A robot's trunk pivots on a hip servo that this part holds above a deck. It also carries the opposite pivot and cools a circuit board. Origin: hip axis at mid-width; x rearward, y right, z up.

- Servo: x ±7.5, z -8.5 to 24.5, back at y = 11.5, with a 1 mm chamfer round it. Its lugs seat at y = -6, with M2 holes at x ±3.6, z = -11 and 27. It enters from the front; peak 0.9 N m.
- Right pivot: M2 shoulder screw on the hip axis, seated at y = 14.6, thread 2.5 mm.
- Deck: z = -15.5, M2 holes at (x, y) = (-3.5, 8), (10.5, -2), (10.5, 12).
- Battery holder: front at x = 13.5, M2 holes at y = 2, z = -2 and 20. Its wall has a slot at y 15.6 to 18.1, z -15 to -3.4, and in its front a recess 2.2 mm deep from y = 9.2 to 18.1 at the same heights.
- Board: face at y = 19.6; hot area x 18 to 37, about 4.7 W (estimate), through a 2 mm soft pad.
- Above z = 25, stay within y ±10.2, for the rearing trunk.
- 5 a year.

One piece of 6061-T6 aluminium does all three jobs, because it is stiff, takes threads and conducts heat. It is milled from the front for outline and pocket, and from behind for the fin.

The servo slides into a pocket open at the front, with 0.1 mm at each end. The pocket's lower right corner has a radius of 1.5 mm, which clears the edge of the servo's chamfer by 0.1 mm; a radius of 2.2 mm would overlap it by 0.05 mm. Its lug screws are 38 mm apart, so 0.9 N m puts 24 N on each pair. Low on the right, the body reaches y = 14.6 and leaves a 2.7 mm wall for the pivot screw's 2.5 mm thread. Above z = 5 it narrows to y = 9.5, inside the trunk's window. The servo's back stands out there.

The fin is 24 mm long, 11 high and 2 thick. Its root lies in the holder's recess, and it passes the slot. Its face at y = 17.8 squeezes the pad from 2 to 1.8 mm. From the pad's middle to the body is 14 mm: 0.014 / (167 × 22e-6) × 4.7 W = 18 K.

The model, in build123d:

```python
"""Servo mount. The solid's origin is the hip axis at mid-width.

BASE_REAR, DECK_Z, MOUNT_TOP, MOUNT_SCREWS, HOLDER_SCREWS and FIN_Z are counted from the robot's own origin, where the hip axis lies at x = HIP_X, z = HIP_Z.
"""

from build123d import *

PITCH = {1.6: 0.35, 2: 0.4}
FLANGE_T = 0.6
BASE_REAR = 12
DECK_Z = 24.5
DECK_T = 2
DECK_TOP = DECK_Z + DECK_T
HIP_X = -1.5
HIP_Z = 42
SERVO_W = 15
SERVO_LOW = -8.5
SERVO_HIGH = 24.5
LUG_Y = -6
LUG_SCREWS = [(x, z) for z in (SERVO_LOW - 2.5, SERVO_HIGH + 2.5) for x in (-3.6, 3.6)]
MOUNT_TOP, MOUNT_Y, SERVO_BACK_Y, SERVO_POCKET_X = 72, 9.5, 11.5, SERVO_W / 2 + 0.1
MOUNT_SCREWS = [(-5, 8), (9, -2), (9, 12)]
HOLDER_SCREWS = [(2, 40), (2, 62)]
HIP_LINK_Y = 15.5
IDLER_Y = HIP_LINK_Y - FLANGE_T - 0.3
BOARD_WALL = (14.8, 15.8)
FIN_L = 24
FIN_T = 2
FIN_Z = (27.3, 38.3)
FIN_ROOT_Y = 9.5
FIN_Y = BOARD_WALL[1] + FIN_T  # its face toward the board
X, Y, Z = Vector(1, 0, 0), Vector(0, 1, 0), Vector(0, 0, 1)
BELOW = (Align.CENTER, Align.CENTER, Align.MAX)
CUT = Mode.SUBTRACT


def across(x):
    """Sketch plane (y, z) at this x; extrudes rearward."""
    return Plane.YZ.offset(x)


def facing(point, out, x_dir=None):
    return Location(Plane(origin=point, x_dir=x_dir, z_dir=out))


def contour(*corners):
    """A polygon through (u, v) or (u, v, corner radius)."""
    with BuildSketch() as sketch:
        area = sum(a[0] * b[1] - a[1] * b[0] for a, b in zip(corners, corners[1:] + corners[:1]))
        Polygon(*[c[:2] for c in (corners if area > 0 else corners[::-1])], align=None)
        for u, v, radius in (c for c in corners if len(c) == 3):
            fillet(sketch.vertices().sort_by_distance((u, v, 0))[0], radius)
    return sketch.sketch


def block(xs, ys, zs, mode=Mode.ADD):
    with Locations((sum(xs) / 2, sum(ys) / 2, sum(zs) / 2)):
        Box(*[abs(b - a) for a, b in (xs, ys, zs)], mode=mode)


def drill(spots, out, d, depth):
    with Locations(*[facing(spot, out) for spot in spots]):
        Cylinder(d / 2, depth, align=BELOW, mode=CUT)


def tap(spots, out, d, depth):
    """A blind thread, with its core hole two pitches deeper."""
    drill(spots, out, d, depth)
    drill(spots, out, d - PITCH[d], depth + 2 * PITCH[d])


foot, top, front, back = DECK_TOP - HIP_Z, MOUNT_TOP - HIP_Z, -SERVO_W / 2, BASE_REAR - HIP_X
low, high, wall = SERVO_LOW - 0.1, SERVO_HIGH + 0.1, SERVO_BACK_Y + 0.4
with BuildPart() as mount:
    extrude(across(front) * contour((LUG_Y, foot), (IDLER_Y, foot), (IDLER_Y, 5, 1), (MOUNT_Y, 5, 3), (MOUNT_Y, top), (LUG_Y, top)), back - front)
    extrude(across(front) * contour((LUG_Y - 1, low), (wall, low, 1.5), (wall, high), (LUG_Y - 1, high)), SERVO_POCKET_X - front, mode=CUT)  # its corner clears the servo's chamfer
    tap([(x, LUG_Y, z) for x, z in LUG_SCREWS], -Y, 2, 5)
    drill([(0, IDLER_Y, 0)], Y, 2, IDLER_Y - wall)
    tap([(x - HIP_X, y, foot) for x, y in MOUNT_SCREWS], -Z, 2, 4.7)
    tap([(back, y, z - HIP_Z) for y, z in HOLDER_SCREWS], X, 2, 3.7)
    heights = [z - HIP_Z for z in FIN_Z]
    block((back, back + FIN_T), (FIN_ROOT_Y, FIN_Y), heights)  # the fin's root lies in the holder's recess, and the fin alongside the board
    block((back, back + FIN_L), (FIN_Y - FIN_T, FIN_Y), heights)

result = mount.part
```
